Job: spread the pull of one small screw over the silicone roof of a finger stall, so that the roof stays clamped to the segment above it. The stretched silicone can pull sideways with about 25 N.

The screw is an M2.5 button head, 4.7 mm across; take its axis as the origin, x toward the fingertip. The roof is 1 mm thick where it is clamped. Behind the screw, a step in the segment begins at x = -2.9; ahead there is room to x = 6, and to each side 7 mm. The screw's thread is in a wire anchor, which sits in a pocket of the segment. The pocket is open toward the roof, from x = -2.6 to 2.6 and 4.2 mm to each side. The wearer's finger lies just below the screw head, so every tenth of thickness counts. Sweat reaches the part, and soft silicone lies against its edges. We use 400 a year.

Under its head alone, the screw would hold about 12 mm² of silicone, which 25 N would load to 2.1 MPa, and all of it would lie over the open pocket. A plate of 7.6 x 11 mm has a face of about 76 mm². Half of that lies over the pocket too; the other 38 mm² clamp the roof to the segment, so the same pull is 0.66 MPa.

Stainless 304 stands up to sweat and is stiff enough to stay thin: 0.6 mm. A flat blank at 400 a year is a laser job with no tool to pay for. The blanks are then tumbled, because a sharp laser edge would cut the silicone.

The step behind the screw leaves only 2.9 mm, so the hole is off centre: the plate reaches 2.6 mm back and 5 mm forward. The hole is 2.7 mm for the M2.5 screw. Corners have a radius of 1.5 mm, which keeps them from digging into the roof.

CAD program (build123d, mm):

```python
"""Stall plate."""

from functools import cache
from build123d import *

STALL_PLATE_L, STALL_PLATE_W, STALL_PLATE_T, STALL_PLATE_R, STALL_PLATE_OFF, STALL_PLATE_HOLE = 7.6, 11, 0.6, 1.5, 1.2, 2.7


@cache
def make_stall_plate():
    """Clamps the stall's roof to the segment above it. The anchor screw's head bears on z = 0 from below."""
    with BuildPart() as plate:
        with BuildSketch():
            with Locations((STALL_PLATE_OFF, 0)):
                RectangleRounded(STALL_PLATE_L, STALL_PLATE_W, STALL_PLATE_R)
            Circle(STALL_PLATE_HOLE / 2, mode=Mode.SUBTRACT)
        extrude(amount=STALL_PLATE_T)
    return plate.part


result = make_stall_plate()
```
